Each drone has two of these levers, one on the rudder and one on the elevator, which makes 40,000 a year; a pushrod pulls and pushes each with 15 N at neutral and up to 19 N at full travel while the surface swings ±25°, outdoors. With the hinge line and the flat seat on the surface as datum, the pushrod's 1.5 mm steel pin must stand directly over the hinge, 14 mm above the seat, in a fork whose slot is 2.2 mm wide. The seat reaches from 5.7 to 23.3 mm behind the hinge and from 1.5 mm on one side of the rod's line to 7.8 mm on the other, and 2.2 mm tapping screws enter bosses 10 and 19 mm behind the hinge, 4 mm to that wider side.

The pin has to be over the hinge, but the seat starts behind it, so the blade leans forward from a foot 17 mm long. It is 1.6 mm thick, which leaves 0.3 mm on each side in the fork. At full travel the 19 N splits into 17 N along the seat and 8 N away from it, so the foot sees (17 × 14 + 8 × 14.5) / 77 mm³ = 4.6 MPa. The blade itself is loaded more, square across its lean: centred 6.3 mm above the seat and 7.7 mm behind the pin, it is 9.9 mm wide and sees (17 × 7.7 + 8 × 7.7) / 26 mm³ = 7.4 MPa. The eye is 5.2 mm across with a 1.7 mm hole, and its two sides carry 19 / 5.6 mm² = 3.4 MPa.

PA6 is tough and runs on a steel pin without grease, and the lever moulds in one piece, lying on its blade. The two screw holes then lie across the mould's draw, so a slide with two pins must form them from the seat's side.

A flange 1.5 mm thick extends to one side only and takes both screws in 2.4 mm holes. A push at full travel tips the foot about its rear edge and loads the worse screw with (17 × 14 + 8 × 23) × 13 / (4² + 13²) = 30 N. The flange thins slightly toward its edge for draft.

CAD program (CadQuery, mm):

```python
"""Control horn. Z = 0 seats on the control surface, and X = 0 is over the hinge."""

import math
import cadquery as cq

TAPPING_CLEAR = 2.4
HORN_HEIGHT = 14
HORN_BLADE = 1.6
HORN_BASE = 1.5
HORN_EYE = 5.2
HORN_SCREWS, HORN_PAD = [(10, 4), (19, 4)], (6, 23, -1.2, 7.5)
CLEVIS_PIN = 1.5


def tan(degrees):
    return math.tan(math.radians(degrees))


def span(x0, x1, y0, y1):
    return [(x0, y0), (x1, y0), (x1, y1), (x0, y1)]


x0, x1, y0, y1 = HORN_PAD
horn = (
    cq.Workplane("XZ", origin=(0, HORN_BLADE / 2, 0))
    .polyline([(x0, 0), (x1, 0), (x1, HORN_BASE + 1), (2, HORN_HEIGHT + 1.5), (-2, HORN_HEIGHT - 1.5)])
    .close()
    .extrude(HORN_BLADE)
    .moveTo(0, HORN_HEIGHT)
    .circle(HORN_EYE / 2)
    .extrude(HORN_BLADE)
    .moveTo(0, HORN_HEIGHT)
    .circle(CLEVIS_PIN / 2 + 0.1)
    .cutBlind(HORN_BLADE)
)

lean = (y1 - HORN_BLADE / 2) * tan(1)
pad = cq.Solid.makeLoft(
    [
        cq.Wire.makePolygon(
            [cq.Vector(u, y, v) for u, v in span(x0 + k, x1 - k, 0, HORN_BASE + lean / 2 - k)],
            close=True,
        )
        for y, k in ((HORN_BLADE / 2, 0), (y1, lean))
    ],
    True,
)
screws = cq.Workplane("XY").pushPoints(HORN_SCREWS).circle(TAPPING_CLEAR / 2).extrude(HORN_BASE + 1, both=True)

result = horn.union(cq.Workplane(obj=pad)).cut(screws)
```
